Inside a robot's body, an upper floor carries about 0.1 kg of electronics on six M3 pillars at x -51, 30 and 111, y ±70; only one is made a year. On the same axes its M2.5 spacers stand at (-40.5, 0.5), (8.5, 0.5), (-40.5, 58.5) and (8.5, 58.5) for the computer, (101.5, 9), (53.2, 10.2), (96.4, 61) and (68.4, 61) for the controller, and (18.5, -48.5) and (35.5, -19.5) for the audio board. Three things must pass it vertically: a battery, 56 x 70 mm, centred at (-77, 0); the body's 10 mm round screw lugs at (-8, ±80) and (-38, ±80), when the body is lifted off; and cables with eight-pole plugs near (31, 20).

With so little weight on six pillars, strength decides nothing here; insulation and clear ways do. Cast acrylic, 3 mm thick, can't short a board that touches it, and the laser cuts the whole piece flat in one job.

The outline runs 7 mm beyond the pillar centres, giving 176 x 154 mm with R7 corners. At the rear, a notch 84 mm wide leaves 3 mm ahead of the battery and 7 mm beside it, so the pack lifts out without removing the deck. Four round bites in the long edges clear the body's lugs by 2 mm.

The cable slot is 22 x 52 mm, so that plugs go through already fitted to their cables. Its R8 corners avoid sharp notches, from which acrylic cracks. Pillar holes are 3.4 mm and spacer holes 2.9 mm.

The model, in CadQuery:

```python
"""Deck."""

import cadquery as cq

SKIRT_Z = 62
FOOT_H = 8
MOUNT_D = 10
M3_CLEAR = 3.4
M25_CLEAR = 2.9
FRONT_MOUNTS = [(x, s * y) for x, y in ((-8, 80), (154, 24)) for s in (1, -1)]
REAR_MOUNTS = [(x, s * y) for x, y in ((-38, 80), (-102.5, 44)) for s in (1, -1)]
PLATE_T = 2
PLATE_Z = SKIRT_Z + FOOT_H
PLATE_TOP = PLATE_Z + PLATE_T
BATTERY = (56, 70, 38)
BATTERY_X = -77
PILLAR_L = 45
DECK_PILLARS = [(x, s * 70) for x in (-51, 30, 111) for s in (1, -1)]
DECK_T, DECK_Z, DECK_MARGIN = 3, PLATE_TOP + PILLAR_L, 7
DECK_SLOT_AT, DECK_SLOT, BATTERY_WAY = (31, 20), (22, 52), (3, 7)  # room ahead of and beside the pack, so that it lifts out
MOUNT_WAY = 2  # room round the skirt's lugs, so that the shell lifts off
SPACER_L = 12
MODULE_Z = DECK_Z + DECK_T + SPACER_L
COMPUTER_AT = (-44, 62)
COMPUTER_HOLES = [(x, y) for x in (3.5, 61.5) for y in (3.5, 52.5)]  # Raspberry Pi pattern, 58 x 49
CONTROLLER_AT = (104, -5)
CONTROLLER_HOLES = [(13.97, 2.54), (15.24, 50.8), (66.04, 7.62), (66.04, 35.56)]  # Arduino Uno R3 pattern
AUDIO_AT = (27, -34)
AUDIO_HOLES = [(-8.5, -14.5), (8.5, 14.5)]


def spots(place, points):
    """Where the points of a placed board lie in plan."""
    return [(place * cq.Location((*point, 0))).toTuple()[0][:2] for point in points]


COMPUTER_PLACE = cq.Location((*COMPUTER_AT, MODULE_Z), (0, 0, 1), -90)
CONTROLLER_PLACE = cq.Location((*CONTROLLER_AT, MODULE_Z), (0, 0, 1), 90)
AUDIO_PLACE = cq.Location((*AUDIO_AT, MODULE_Z))
SPACERS = spots(COMPUTER_PLACE, COMPUTER_HOLES) + spots(CONTROLLER_PLACE, CONTROLLER_HOLES) + spots(AUDIO_PLACE, AUDIO_HOLES)


def rounded_plate(at, length, width, radius):
    """A plate of the deck's thickness with rounded corners."""
    return (
        cq.Workplane("XY")
        .center(*at)
        .rect(length, width)
        .extrude(DECK_T)
        .edges("|Z")
        .fillet(radius)
    )


(rear, half), front = DECK_PILLARS[0], DECK_PILLARS[-1][0]
deck = rounded_plate(((rear + front) / 2, 0), front - rear + 2 * DECK_MARGIN, 2 * (half + DECK_MARGIN), DECK_MARGIN)
for holes, d in ((DECK_PILLARS, M3_CLEAR), (SPACERS, M25_CLEAR)):
    deck = deck.cut(cq.Workplane("XY").pushPoints(holes).circle(d / 2).extrude(DECK_T))

deck = (
    deck
    .cut(rounded_plate(DECK_SLOT_AT, *DECK_SLOT, 8))
    .cut(rounded_plate((BATTERY_X, 0), BATTERY[0] + 2 * BATTERY_WAY[0], BATTERY[1] + 2 * BATTERY_WAY[1], 5))
    .cut(cq.Workplane("XY").pushPoints(FRONT_MOUNTS + REAR_MOUNTS).circle(MOUNT_D / 2 + MOUNT_WAY).extrude(DECK_T))
)

result = deck
```
